- Closes the rear of a servo motor, carries its floating bearing and encloses encoder, leads and earth point. IP54; 12,000 a year.
- Datum: joint face with the housing, positive rearward; y is up.
- Housing: bore 95.5 H7; four M4 x 12 screws at (±44, ±28), entering it by 7.5; 3 mm dowel at (49, 23.5), standing out 3.
- Bearing: 40 x 12, from -13.5 to -1.5, 250 N across. It slides against a spring 2 high and must not creep round.
- Encoder: 36 across, two M3 screws at (±24, 0), seat at 5.5.
- From the winding: socket 16.8 x 7.2 at radius 33, 285 degrees; sensor lead at radius 32, 255 degrees.
- Connector: face 52 above the axis, centre at 22; four M2.5 screws on a 19.8 square; leads need a 15 mm opening.
- Cover: face at 41.35, M4 screws at (±30, ±44.8).
- A 6 mm hex key passes outside on a 115 circle at 45 degrees. Outside limit: 104 square.

Bosses, ribs and a deep box in one piece call for die casting, in A380. Register and bearing seat are turned in one chucking, since they set the rotor's alignment.

The box wall is 2.8 mm at the cover. The floor is 3.5 mm thick, with eight ribs toward the motor. They skip the bottom, where a curved window 14 mm wide lets the socket and sensor lead through. The bearing's hub reaches 14.5 mm into the motor, which saves length.

The seat is 40.02, so the ring can slide. A groove 2 mm wide halfway along the bearing holds an O-ring that resists creep. Outside, the corners leave 4.2 mm from the key's axis; the key needs 3.5.

The connector pad is milled level. Ribs behind it make it 9.5 mm thick, deep enough for blind M2.5 threads that cannot leak. Separate posts carry an earth screw and a cable clamp, and the posts for the cover's screws are cored from the front.

CAD program (CadQuery, mm):

```python
"""Rear shield."""

import math
import cadquery as cq

SIZE, LENGTH = 104, 169.5
HALF = SIZE / 2
FLANGE_T, HOUSING_L, COVER_T = 9.5, 113, 5
BAND, EDGE_R, RELIEF_R = 32.5, 2, 11  # housing: half width of a band, its edges, the four reliefs, which leave 3 of wall for the shrink fit
REAR_BAND, REAR_RELIEF_R, FLARE_L = 36.5, 4, 7.5
REAR_TAPER = 0.5  # the shield's draft, a side
PAD_W, PAD_L, PAD_R = 66, 28.5, 1.5
DRAFT, CORE_DRAFT, STOCK, CAST_R = 1.5, 2.5, 0.5, 0.5  # die castings
LEAD_IN = 0.5
EDGE_BREAK, SEAM_BREAK = 0.3, 0.2  # chamfers on the cut edges that a hand or a lead meets; the smaller one where the shield meets the cover
TIE_X, TIE_Y = 44, 28  # M4 screws into the housing's ends
COVER_X = 30
COVER_Y = 44.8
M4_CLEAR = 4.5
TAP_DRILL = {2.5: 2.05, 3: 2.5, 4: 3.3, 8: 6.8}
DRILL_POINT = 140
DOWEL_AT = (49, 23.5)
DOWEL_HOLE = 3.1
DOWEL_ROOM = 3.3
PILOT_D = 95.5
REGISTER_L, REGISTER_PLAY, REGISTER_BORE = 4.5, 0.03, 88.6
GROOVE_W = 2
GROOVE_DEPTH = 1.15
GROOVE_LAND = 0.8
REAR_BEARING = (17, 40, 12, 24.4)
REAR_BEARING_Z = 109
FLOATING_PLAY = 0.02
WAVE_H = 2
RIB_T = 2
SHIELD_WALL, SHIELD_WEB, SHIELD_FLOOR, CAVITY_DRAFT = 2.8, 1, 4.5, 1
REAR_HUB_D, REAR_HUB_END, SHAFT_HOLE_D = 48, -14.5, 24
SHIELD_RIBS, SHIELD_RIB_END = (0, 36, 72, 108, 144, 180, 216, 324), -3
WINDOW_R, WINDOW_W, WINDOW_ARC = 35, 14, 60
BOSS_D, POST_X, POST_Y, POST_R = 9, 24.2, 41, 3.5
POST_CORE_D, POST_CORE_AT, POST_CORE_END, POST_LEAD_D = 5.3, (28.1, 45.4), 25, 2.4
ENCODER_X, ENCODER_SEAT, ENCODER_BOSS_END, ENCODER_TAP, ENCODER_DRILL = 24, 5.5, -5.5, 6.5, 8
EARTH_X, EARTH_SEAT, EARTH_TAP, EARTH_DRILL = -36, 12, 8.5, 10.5
CLAMP_X = 37
CLAMP_T = 0.8
CLAMP_PLAY = 0.15
COVER_TAP, COVER_DRILL = 9.5, 12
PORT_D, PORT_RIB_W, PORT_RIB_Y, FOOT_TAP, FOOT_DRILL = 15, 5.5, 42.5, 6.3, 7.5
GASKET_GAP = 0.65
STATOR_CLOCK = 270
CONNECTOR_Z = 144.5
FOOT_HOLES = 19.8
POWER_WIRE = 2.4
LOOP_Z = 145
SHIELD_Z = FLANGE_T + HOUSING_L
COVER_Z = LENGTH - COVER_T
SHIELD_L = COVER_Z - GASKET_GAP - SHIELD_Z
END_HALF, END_BAND = HALF - REAR_TAPER, REAR_BAND - REAR_TAPER
PORT_Z = CONNECTOR_Z - SHIELD_Z
SPRING_SEAT = REAR_BEARING_Z + REAR_BEARING[2] + WAVE_H - SHIELD_Z
CREEP_RING_Z = REAR_BEARING_Z + REAR_BEARING[2] / 2 - SHIELD_Z
CLAMP_SEAT = LOOP_Z - POWER_WIRE / 2 - CLAMP_PLAY - CLAMP_T - SHIELD_Z


def tan(degrees):
    return math.tan(math.radians(degrees))


def corners(x, y):
    return [(x, y), (-x, y), (-x, -y), (x, -y)]


REAR_TIES = corners(TIE_X, TIE_Y)
COVER_SCREWS = corners(COVER_X, COVER_Y)
ENCODER_SCREWS = [(ENCODER_X, 0), (-ENCODER_X, 0)]
FOOT_SCREWS = corners(FOOT_HOLES / 2, FOOT_HOLES / 2)


def cross(half, band, edge, relief):
    """The body's section: a square with its corners relieved for the mounting bolts."""
    points = [(half, -band), (half, band), (band, band), (band, half), (-band, half), (-band, band),
              (-half, band), (-half, -band), (-band, -band), (-band, -half), (band, -half), (band, -band)]
    section = cq.Face.makeFromWires(cq.Workplane().polyline(points).close().val())
    section = section.fillet2D(relief, [v for v in section.Vertices() if abs(abs(v.X) - abs(v.Y)) < 0.01])
    section = section.fillet2D(edge, [v for v in section.Vertices() if abs(v.X) + abs(v.Y) > half + band - 0.01])
    return section.outerWire()


def rectangle(x, y, width, length):
    """Outline of a rectangle about (x, y)."""
    return cq.Workplane().moveTo(x, y).rect(width, length).val()


def rounded(x, y, width, length, r):
    """Outline of a rectangle about (x, y) with round corners."""
    face = cq.Face.makeFromWires(rectangle(x, y, width, length))
    return face.fillet2D(r, face.Vertices()).outerWire()


def lofted(root, low, top, high):
    """A ruled solid from one outline at z = root to another at z = top."""
    wires = [low.translate(cq.Vector(0, 0, root)), high.translate(cq.Vector(0, 0, top))]
    return cq.Workplane(obj=cq.Solid.makeLoft(wires, True))


def turned(points):
    """A solid of revolution about z through (radius, z)."""
    return cq.Workplane("XZ").polyline(points).close().revolve(360, (0, 0, 0), (0, 1, 0))


def tapped(d, thread, depth):
    """The room of a blind tapped hole that goes down from z = 0."""
    core = TAP_DRILL[d] / 2
    return turned([(0, 0), (d / 2, 0), (d / 2, -thread), (core, -thread), (core, -depth), (0, -depth - core / tan(DRILL_POINT / 2))])


def drilled(d, depth):
    """The room of a blind hole that goes down from z = 0."""
    return turned([(0, 0), (d / 2, 0), (d / 2, -depth), (0, -depth - d / 2 / tan(DRILL_POINT / 2))])


def register(bore, face, way):
    """Outline of a register with its O-ring groove, from its root on a joint face to its tip."""
    r, groove = (bore - REGISTER_PLAY) / 2, bore / 2 - GROOVE_DEPTH
    steps = [(r, 0), (r, GROOVE_LAND), (groove, GROOVE_LAND), (groove, GROOVE_LAND + GROOVE_W), (r, GROOVE_LAND + GROOVE_W),
             (r, REGISTER_L - LEAD_IN), (r - LEAD_IN, REGISTER_L)]
    return [(x, face + way * z) for x, z in steps]


def arc_slot(r, width, middle, arc):
    """Outline of a slot along an arc about the origin."""
    def at(radius, angle, ahead=0):
        c, s = math.cos(math.radians(angle)), math.sin(math.radians(angle))
        return radius * c - ahead * s, radius * s + ahead * c

    inner, outer, start, end = r - width / 2, r + width / 2, middle - arc / 2, middle + arc / 2
    return (
        cq.Workplane()
        .moveTo(*at(outer, start))
        .threePointArc(at(outer, middle), at(outer, end))
        .threePointArc(at(r, end, width / 2), at(inner, end))
        .threePointArc(at(inner, middle), at(inner, start))
        .threePointArc(at(r, start, -width / 2), at(outer, start))
        .close()
        .val()
    )


def drafted(outline, root, top, draft):
    """An outline drawn from z = root to z = top, narrowing on the way."""
    solid = cq.Workplane(obj=outline).toPending().extrude(abs(top - root), combine=False, taper=draft)
    return (solid if top > root else solid.mirror("XY")).translate((0, 0, root))


def rib(inner, outer, root, top):
    """A drafted rib along x that stands from z = root to z = top."""
    foot = rectangle((inner + outer) / 2, 0, outer - inner, RIB_T + 2 * abs(top - root) * tan(CORE_DRAFT))
    return drafted(foot, root, top, CORE_DRAFT)


def boss(d, root, top, draft=CORE_DRAFT):
    """A drafted boss that is d across at its top."""
    return turned([(0, root), (d / 2 + abs(top - root) * tan(draft), root), (d / 2, top), (0, top)])


def edge_break(outline, z, size):
    """What a chamfer takes off a face that looks up at z, and ends this far inside the outline."""
    slab = cq.Workplane(origin=(0, 0, z - size)).box(2 * SIZE, 2 * SIZE, size, centered=(True, True, False))
    return slab.cut(drafted(outline, z - size, z, 45))


def inside_corners(part):
    """The edges at which two faces meet in a notch."""
    solid, notches = part.solids().val(), []
    for edge in part.edges().vals():
        faces = edge.ancestors(solid, "Face").Faces()
        if len(faces) != 2:
            continue
        middle = edge.positionAt(0.5)
        a, b = [face.normalAt(middle) for face in faces]
        # a step out of one face and under the other stays in the material only at a notch
        if a.cross(b).Length > 0.2 and solid.isInside(middle + (a - b) * 0.05):
            notches.append(edge)
    return notches


def shield_rim(grow):
    """The shield's outline at the cover."""
    return cross(END_HALF + grow, END_BAND + grow, EDGE_R + grow, REAR_RELIEF_R - grow)


def cavity_section(inset=0):
    """The encoder room's outline at the cover."""
    wall = SHIELD_WALL + inset
    return cross(END_HALF - wall, END_BAND - wall, 3 - inset, REAR_RELIEF_R + wall)


def shield_cavity(back):
    """The encoder room, from the floor to z = back."""
    grow = (back - SHIELD_FLOOR) * tan(CAVITY_DRAFT)
    cavity = lofted(SHIELD_FLOOR, cavity_section(grow), back, cavity_section())

    # posts for the cover's screws, in the corners
    def post_section(grow):
        return rounded(POST_X - grow + HALF / 4, POST_Y - grow + HALF / 4, HALF / 2, HALF / 2, POST_R + grow)

    post = lofted(SHIELD_FLOOR, post_section(grow), back, post_section(0))
    for tool in (post, post.mirror("XZ"), post.mirror("YZ"), post.rotate((0, 0, 0), (0, 0, 1), 180)):
        cavity = cavity.cut(tool)

    # ribs for the connector's screws
    def strip_section(grow):
        return rounded(FOOT_HOLES / 2, HALF, PORT_RIB_W + 2 * grow, 2 * (HALF - PORT_RIB_Y + grow), 2 + grow)

    strip = lofted(SHIELD_FLOOR, strip_section(grow), back, strip_section(0))
    return cavity.cut(strip).cut(strip.mirror("YZ"))


def shield_casting():
    """The shield as it leaves the die, which parts where the flare ends."""
    front, back, tip, hub_end = -STOCK, SHIELD_L + STOCK, -REGISTER_L - STOCK, REAR_HUB_END - STOCK
    land, room, hub, bore = PILOT_D / 2 + STOCK, REGISTER_BORE / 2, REAR_HUB_D / 2, REAR_BEARING[1] / 2 - STOCK
    out, lean = tan(DRAFT), (FLARE_L + STOCK) * tan(DRAFT)
    widest = cross(HALF, REAR_BAND, EDGE_R, REAR_RELIEF_R)
    part = lofted(front, cross(HALF - lean, BAND - lean, EDGE_R, RELIEF_R), FLARE_L, widest)
    part = part.union(lofted(FLARE_L, widest, back, cross(END_HALF, END_BAND, EDGE_R, REAR_RELIEF_R)))
    # connector pad
    pad = lofted(FLARE_L, rectangle(0, HALF - 0.5, PAD_W, 2.6),
                 FLARE_L + PAD_L, rectangle(0, HALF - 0.5, PAD_W - REAR_TAPER, 2.6 - 1.4 * REAR_TAPER))
    part = part.union(pad.edges("|Y").edges(">Z").fillet(PAD_R))
    part = part.cut(shield_cavity(back))
    # register, bearing hub, ribs and bosses
    part = part.union(turned([(0, front), (land, front), (land - REGISTER_L * out, tip), (0, tip)]))
    part = part.cut(turned([(0, SHIELD_WEB), (room - 1.3, SHIELD_WEB), (room - 0.3, SHIELD_WEB - 1), (room, tip), (0, tip)]))
    part = part.union(turned([(0, SHIELD_WEB), (hub + 2.1, SHIELD_WEB), (hub + 0.6, SHIELD_WEB - 1.5), (hub, hub_end), (0, hub_end)]))
    for a in SHIELD_RIBS:
        part = part.union(rib(hub - 1, room + 1, SHIELD_WEB, SHIELD_RIB_END).rotate((0, 0, 0), (0, 0, 1), a))
    for x, y in ENCODER_SCREWS:
        part = part.union(boss(BOSS_D - 2.5, SHIELD_WEB, ENCODER_BOSS_END).translate((x, y, 0)))
        part = part.union(boss(BOSS_D, SHIELD_FLOOR, ENCODER_SEAT + STOCK).translate((x, y, 0)))
    part = part.union(boss(BOSS_D - 1, SHIELD_FLOOR, EARTH_SEAT + STOCK).translate((EARTH_X, 0, 0)))
    part = part.union(boss(BOSS_D - 2.5, SHIELD_FLOOR, CLAMP_SEAT + STOCK, DRAFT).translate((CLAMP_X, 0, 0)))
    # cored posts, bearing seat, shaft hole and the window for the leads
    for x, y in corners(*POST_CORE_AT):
        part = part.cut(boss(POST_CORE_D, -STOCK, POST_CORE_END, CAVITY_DRAFT).translate((x, y, 0)))
    for x, y in COVER_SCREWS:
        part = part.cut(boss(POST_LEAD_D, back, SHIELD_L - COVER_DRILL + 1, DRAFT).translate((x, y, 0)))
    floor = SPRING_SEAT - STOCK
    part = part.cut(turned([(0, hub_end), (bore + 0.1, hub_end), (bore - REAR_BEARING[2] * out, floor), (SHAFT_HOLE_D / 2 + 0.2, floor),
                            (SHAFT_HOLE_D / 2, SHIELD_WEB), (SHAFT_HOLE_D / 2 + 0.3, SHIELD_FLOOR), (0, SHIELD_FLOOR)]))
    part = part.cut(drafted(arc_slot(WINDOW_R, WINDOW_W, STATOR_CLOCK, WINDOW_ARC), SHIELD_FLOOR, SHIELD_WEB, 2 * CORE_DRAFT))
    notches = [e for e in inside_corners(part) if e.positionAt(0.5).y <= END_HALF - 1]  # all but the pad's low step
    return part.newObject(notches).fillet(CAST_R)


def shield_bore():
    """The floating bearing's seat, as (radius, z) from the hub's end."""
    seat = (REAR_BEARING[1] + FLOATING_PLAY) / 2
    return [(seat + LEAD_IN, REAR_HUB_END), (seat, REAR_HUB_END + LEAD_IN), (seat, SPRING_SEAT), (SHAFT_HOLE_D / 2 - 1, SPRING_SEAT)]


part = shield_casting()
part = part.intersect(turned([(0, SHIELD_L), (SIZE, SHIELD_L), (SIZE, 0), *register(PILOT_D, 0, -1), (REAR_HUB_D / 2 + 5, -REGISTER_L),
                              (REAR_HUB_D / 2 + 5, REAR_HUB_END), (0, REAR_HUB_END)]))
part = part.cut(turned([(0, REAR_HUB_END), *shield_bore(), (0, SPRING_SEAT)]))
part = part.cut(cq.Workplane(origin=(0, 0, CREEP_RING_Z - GROOVE_W / 2)).circle(REAR_BEARING[1] / 2 + GROOVE_DEPTH).extrude(GROOVE_W))
part = part.cut(cq.Workplane().pushPoints(REAR_TIES).circle(M4_CLEAR / 2).extrude(SHIELD_FLOOR))
part = part.cut(drilled(DOWEL_HOLE, DOWEL_ROOM).rotate((0, 0, 0), (1, 0, 0), 180).translate((*DOWEL_AT, 0)))
for x, y in COVER_SCREWS:
    part = part.cut(tapped(4, COVER_TAP, COVER_DRILL).translate((x, y, SHIELD_L)))
for seat in [(x, y, ENCODER_SEAT) for x, y in ENCODER_SCREWS] + [(CLAMP_X, 0, CLAMP_SEAT)]:
    part = part.cut(cq.Workplane(origin=seat).circle(BOSS_D / 2 + 1).extrude(2 * STOCK))
    part = part.cut(tapped(3, ENCODER_TAP, ENCODER_DRILL).translate(seat))
part = part.cut(cq.Workplane(origin=(EARTH_X, 0, EARTH_SEAT)).circle(BOSS_D / 2 + 1).extrude(2 * STOCK))
part = part.cut(tapped(4, EARTH_TAP, EARTH_DRILL).translate((EARTH_X, 0, EARTH_SEAT)))

# the pad is faced level, with the port for the leads and the connector's four holes
pad_plane = cq.Plane(origin=(0, HALF, PORT_Z), xDir=(1, 0, 0), normal=(0, 1, 0))
pad_at = cq.Location(pad_plane)
part = part.cut(cq.Workplane(pad_plane).rect(SIZE, SIZE).extrude(2))
part = part.cut(cq.Workplane(pad_plane).circle(PORT_D / 2).extrude(-(HALF - PORT_RIB_Y + 1.5)))
port_break = turned([(0, 0), (PORT_D / 2 + EDGE_BREAK, 0), (PORT_D / 2 - EDGE_BREAK, -2 * EDGE_BREAK), (0, -2 * EDGE_BREAK)])
part = part.cut(cq.Workplane(obj=port_break.val().moved(pad_at)))
for x, y in FOOT_SCREWS:
    hole = tapped(2.5, FOOT_TAP, FOOT_DRILL).translate((x, y, 0))
    part = part.cut(cq.Workplane(obj=hole.val().moved(pad_at)))

# the cover face's outer edge is broken
part = part.cut(edge_break(shield_rim(SEAM_BREAK), SHIELD_L, 2 * SEAM_BREAK))

result = part
```
